This part carries a 45 kg servo motor on a gearbox, and the input shaft between them. Distances run from the gearbox face toward the motor.
- Gearbox: 100 mm bore, 32 mm deep with free space behind; four M12 threads on a 215 mm circle.
- Motor, at 133 mm: 192 mm square, 129.96 mm pilot 4 mm high, four M12 bolts on the same circle.
- Input shaft: two 40 x 80 x 18 mm ball bearings, starting at -25 and 15 mm; a 7 mm oil seal, 80 mm outside, at -35 mm.
- Coupling: 82 mm across, from 40 to 112 mm. Its two clamp screws, at 50 and 102 mm and 27 mm off the axis, are tightened from the side.
- Motor pilot in line with the bearings within 0.04 mm.
- Oil-tight, up to 90 °C; light enough to handle with the motor.
- 300 a year; no permanent moulds.

The hollow shape and the ban on permanent moulds point to sand casting round one core. A356 aluminium keeps it light. The walls of the 166 mm barrel are 12 mm thick.

Four ribs, 48 mm wide, join the 245 mm round flange to the 198 mm square motor plate. They lie on the axes and leave the corners open for the M12 bolts. Washer seats are milled from the side.

A 99.96 mm nose enters the gearbox, with an O-ring in a groove 96 mm across. Its bore runs on into the barrel and holds seal, circlip and both bearings. The 79.98 mm seat is 0.02 mm tight; warmed to 100 °C the housing takes the bearings freely. The drawback is that at 90 °C aluminium outgrows the rings and leaves about 0.04 mm of play. A steel sleeve, shrunk in much more tightly, would cure that, for one more part to make and fit.

The bearing seat and the 130 mm motor pilot are turned to 0.04 mm of each other. Two M20 x 1.5 holes in a side pad lie in line with the clamp screws.

The model, in FreeCAD:

```python
"""Adapter housing."""

import math
import FreeCAD as App
import Part
from FreeCAD import Vector

PRESS = 0.02
SLIP = 0.04
STOCK = 3
LIGHT_STOCK = 2
DRAFT = 1
LEAN = math.tan(math.radians(DRAFT))
CLEARANCE = {3: 3.4, 4: 4.5, 5: 5.5, 6: 6.6, 8: 9, 10: 11, 12: 13.5, 20: 22}
B6208_OUTER, B6208_WIDTH = 80, 18
CLIP_80_THICK, CLIP_80_GROOVE, CLIP_80_SLOT = 2.5, 83.5, 2.65
PLUG_PITCH = 1.5
TAP_DEPTH = {"plug": 20}
ADAPTER_L, ADAPTER_FLANGE_D, ADAPTER_FLANGE_T, BARREL_D, ADAPTER_RIB, GUSSET_L = 133, 245, 13, 166, 48, 18
ADAPTER_HALF, ADAPTER_CORNER, ADAPTER_PLATE_T = 99, 26, 15
NOSE_D, NOSE_L, CHAMBER_D, ADAPTER_BOSS_END = 100, 35, 142, 38
ADAPTER_BEARINGS, END_FLOAT = (-25, 15), 0.2  # where each begins, and the pair's play between circlip and shoulder
ADAPTER_SEAT = B6208_OUTER - PRESS  # N7, as aluminium outgrows the rings; they go in with the housing at 100 C
O_RING_AT = -9
O_GROOVE_D = 96
O_GROOVE_W = 3.4
BOLT_SEAT_FROM, BOLT_SEAT_TOOL, BOLT_SEAT_SINK = 63.5, 16, 1.5
MOTOR_CIRCLE = 215
MOTOR_PILOT_D = 130
MOTOR_BOLTS = [(x * MOTOR_CIRCLE / 2 * math.sqrt(0.5), y * MOTOR_CIRCLE / 2 * math.sqrt(0.5)) for x, y in ((1, 1), (-1, 1), (-1, -1), (1, -1))]
COUPLING_AT = 40
COUPLING_L = 72
CLAMP_W = 20
CLAMP_X = -27
CLAMP_Z = (CLAMP_W / 2, COUPLING_L - CLAMP_W / 2)
ACCESS, ACCESS_D, ACCESS_BOSS, ACCESS_SEAT, ACCESS_DRILLED = [(-CLAMP_X, COUPLING_AT + z) for z in CLAMP_Z], 20, 27, 97, 45  # in line with the clamp screws


def along_x(x, z, y=0):
    return App.Placement(Vector(x, y, z), App.Rotation(Vector(0, 0, 1), Vector(1, 0, 0)))


def stepped(start, *steps, edge=1.0, bore=False):
    """A turned outline of (diameter, z) from steps (diameter, end); every outer corner is chamfered."""
    side, points = -1 if bore else 1, []
    for k, (d, end) in enumerate(steps):
        drops = [side * (d - steps[n][0]) / 2 if 0 <= n < len(steps) else 2 * edge for n in (k - 1, k + 1)]
        first, last = [min(edge, math.floor(drop * 6) / 10) if drop > 0.45 else 0 for drop in drops]
        points += [(d - 2 * side * first, start), (d, start + first)] if first else [(d, start)]
        points += [(d, end - last), (d - 2 * side * last, end)] if last else [(d, end)]
        start = end
    return points


def polygon(points):
    return Part.Face(Part.makePolygon(points + points[:1]))


def half_section(outside, inside=None):
    """The face that is revolved about Z, between two outlines of (diameter, z)."""
    inside = inside or [(0, outside[0][1]), (0, outside[-1][1])]
    return polygon([Vector(d / 2, 0, z) for d, z in outside + inside[::-1]])


def off_axes(p):
    return abs(p.x) > 1e-6 and abs(p.y) > 1e-6


def rounded(points, radius, chosen=off_axes):
    """A polygon with round corners at the chosen points."""
    corners = []
    for k, p in enumerate(points):
        if not chosen(p):
            corners.append([p])
            continue
        back = (points[k - 1] - p).normalize()
        ahead = (points[(k + 1) % len(points)] - p).normalize()
        half_angle = back.getAngle(ahead) / 2
        reach = radius / math.tan(half_angle)
        middle = (back + ahead).normalize() * (radius / math.sin(half_angle) - radius)
        corners.append([p + back * reach, p + middle, p + ahead * reach])
    edges = []
    for k, corner in enumerate(corners):
        edges.append(Part.LineSegment(corners[k - 1][-1], corner[0]).toShape())
        if len(corner) == 3:
            edges.append(Part.Arc(*corner).toShape())
    return Part.Face(Part.Wire(edges))


def slot(a, b, radius):
    """The outline of a slot across X, between the centres a and b."""
    along = (b - a).normalize() * radius
    across = Vector(1, 0, 0).cross(along)
    return Part.Wire([
        Part.LineSegment(a + across, b + across).toShape(),
        Part.Arc(b + across, b + along, b - across).toShape(),
        Part.LineSegment(b - across, a - across).toShape(),
        Part.Arc(a - across, a - along, a + across).toShape(),
    ])


def cut_square(half, corner):
    return [(x * a, y * b) for x, y in ((1, 1), (-1, 1), (-1, -1), (1, -1)) for a, b in ((half, half - corner), (half - corner, half))[:: x * y]]


def turned(outside, inside=None):
    return half_section(outside, inside).revolve(Vector(0, 0, 0), Vector(0, 0, 1), 360)


def tapped(d, depth, pitch, drilled):
    """A tapped hole down from z = 0: the thread, the core hole, and the drill's point."""
    core = d - pitch
    return turned([(0, -drilled - core / 2 * math.tan(math.radians(20))), (core, -drilled), (core, -depth), (d, -depth), (d, 0)], [(0, 0)])


def drafted_slab(low, high, reach):
    """The room between low and high along Z, which narrows by the draft toward reach on both sides along X."""
    points = [(reach, low), (reach, high), (0, high + reach * LEAN), (-reach, high), (-reach, low), (0, low - reach * LEAN)]
    return polygon([Vector(x, -500, z) for x, z in points]).extrude(Vector(0, 1000, 0))


def grooved(floor, start, end, over=200):
    return turned([(over, start), (over, end)], [(floor, start), (floor, end)])


ADAPTER_CLIP = (CLIP_80_GROOVE, ADAPTER_BEARINGS[0] - CLIP_80_THICK, ADAPTER_BEARINGS[0] - CLIP_80_THICK + CLIP_80_SLOT)
O_GROOVE = (O_GROOVE_D, O_RING_AT - O_GROOVE_W / 2, O_RING_AT + O_GROOVE_W / 2)
ADAPTER_NOSE = [(NOSE_D - SLIP - 2, -NOSE_L), (NOSE_D - SLIP, -NOSE_L + 1), (NOSE_D - SLIP, 0)]
ADAPTER_BORE = stepped(-NOSE_L, (ADAPTER_SEAT, ADAPTER_BEARINGS[1] + B6208_WIDTH + END_FLOAT), (71, ADAPTER_BOSS_END + 2), edge=0.8, bore=True)[:-2] + [(71, ADAPTER_BOSS_END + 2)]
ADAPTER_PILOT = [(MOTOR_PILOT_D, ADAPTER_L - ADAPTER_PLATE_T - 12), (MOTOR_PILOT_D, ADAPTER_L - 1), (MOTOR_PILOT_D + 2, ADAPTER_L)]


def adapter_outside():
    half = ADAPTER_RIB / 2
    flange_back, plate_front = ADAPTER_FLANGE_T + BOLT_SEAT_SINK, ADAPTER_L - ADAPTER_PLATE_T - BOLT_SEAT_SINK
    square = cut_square(ADAPTER_HALF, ADAPTER_CORNER)
    ridge = ADAPTER_HALF + (ADAPTER_HALF - ADAPTER_CORNER) * LEAN

    # barrel and four ribs
    length = plate_front - ADAPTER_FLANGE_T + 1
    barrel = Part.makeCylinder(BARREL_D / 2, length, Vector(0, 0, ADAPTER_FLANGE_T))
    ribs = []
    for side in (1, -1):
        for points in (
            [(side * 60, -half - 1), (side * ADAPTER_HALF, -half), (side * ADAPTER_HALF, half), (side * 60, half + 1)],
            [(half, side * 60), (half, side * ADAPTER_HALF), (0, side * (ADAPTER_HALF + 0.5)), (-half, side * ADAPTER_HALF), (-half, side * 60)],
        ):
            ribs.append(rounded([Vector(x, y, ADAPTER_FLANGE_T) for x, y in points], 2).extrude(Vector(0, 0, length)))

    # gussets on the upper and the two side ribs
    gussets = Part.makeCone(ADAPTER_FLANGE_D / 2 - 1, ADAPTER_HALF - 5, GUSSET_L + 4, Vector(0, 0, ADAPTER_FLANGE_T))
    points = [(-130, 20), (-130, -20), (0, -23), (130, -20), (130, 20), (21, 23), (21, 130), (-21, 130), (-21, 23)]
    gussets = gussets.common(polygon([Vector(x, y, 0) for x, y in points]).extrude(Vector(0, 0, 60)))

    # pad for the two plugs
    pad_sections = []
    for depth in (0, 42):
        x = ACCESS_SEAT + LIGHT_STOCK - depth
        y, z = ACCESS[0]
        pad_sections.append(slot(Vector(x, y, z), Vector(x, y, plate_front - 3), (ACCESS_BOSS + 5) / 2 + depth * LEAN))
    pad = Part.makeLoft(pad_sections, True, True)

    # round flange
    flange = Part.makeCylinder(ADAPTER_FLANGE_D / 2, 40, Vector(0, 0, -10))
    flange = flange.common(drafted_slab(-LIGHT_STOCK, flange_back, ADAPTER_FLANGE_D / 2 + 1))

    # motor plate
    points = [*square[:2], (0, ridge), *square[2:6], (0, -ridge), *square[6:]]
    plate = rounded([Vector(x, y, plate_front - 5) for x, y in points], 3).extrude(Vector(0, 0, 40))
    plate = plate.common(drafted_slab(plate_front, ADAPTER_L + LIGHT_STOCK, ADAPTER_HALF + 1))

    # nose
    nose = Part.makeCylinder(NOSE_D / 2 + STOCK, NOSE_L + 10, Vector(0, 0, -NOSE_L - 10))
    nose = nose.common(drafted_slab(-NOSE_L - LIGHT_STOCK, 10, NOSE_D))

    return barrel.multiFuse(ribs + [gussets, pad, flange, plate, nose]).removeSplitter()


def adapter_room():
    """The core, with its prints."""
    raw, mouth, floor, end = 66, MOTOR_PILOT_D - 2 * STOCK, ADAPTER_FLANGE_T + 4, ADAPTER_L - ADAPTER_PLATE_T - 2
    points = [(0, -NOSE_L - 42), (raw, -NOSE_L - 40), (raw, ADAPTER_BOSS_END), (NOSE_D + 2, ADAPTER_BOSS_END), (NOSE_D + 6, floor), (CHAMBER_D, floor),
              (CHAMBER_D, end - 8), (mouth, end), (mouth, ADAPTER_L + 35), (0, ADAPTER_L + 38)]
    section = rounded([Vector(d / 2, 0, z) for d, z in points], 5, lambda p: raw / 2 + 1 < p.x and p.z < end - 1)
    return section.revolve(Vector(0, 0, 0), Vector(0, 0, 1), 360)


adapter = adapter_outside()
adapter = adapter.cut(adapter_room())
adapter = adapter.cut(turned([(300, -NOSE_L - 10), (300, 0)], [(0, -NOSE_L - 10), (0, -NOSE_L), *ADAPTER_NOSE]))
adapter = adapter.cut(turned([*ADAPTER_PILOT, (300, ADAPTER_L), (300, ADAPTER_L + 10)]))
adapter = adapter.cut(turned(ADAPTER_BORE))
adapter = adapter.cut(grooved(70, *ADAPTER_CLIP[1:], ADAPTER_CLIP[0]))
adapter = adapter.cut(grooved(*O_GROOVE))

for side in (1, -1):  # seats for the washers, milled from the side
    x = side * BOLT_SEAT_FROM
    for y in (BOLT_SEAT_FROM + 40, -BOLT_SEAT_FROM - 40):
        for z in (ADAPTER_FLANGE_T + BOLT_SEAT_TOOL / 2, ADAPTER_L - ADAPTER_PLATE_T - BOLT_SEAT_TOOL / 2):
            seat = Part.Face(slot(Vector(x, y - 40, z), Vector(x, y + 40, z), BOLT_SEAT_TOOL / 2))
            adapter = adapter.cut(seat.extrude(Vector(side * 70, 0, 0)))

for x, y in MOTOR_BOLTS:
    adapter = adapter.cut(Part.makeCylinder(CLEARANCE[12] / 2, ADAPTER_L, Vector(x, y, 0)))

for y, z in ACCESS:
    adapter = adapter.cut(Part.makeCylinder(ACCESS_BOSS / 2, 5, Vector(ACCESS_SEAT, y, z), Vector(1, 0, 0)))
    hole = tapped(ACCESS_D, TAP_DEPTH["plug"], PLUG_PITCH, ACCESS_DRILLED)
    adapter = adapter.cut(hole.transformed(along_x(ACCESS_SEAT, z, y).toMatrix()))

result = adapter.removeSplitter()
Part.show(result)
```
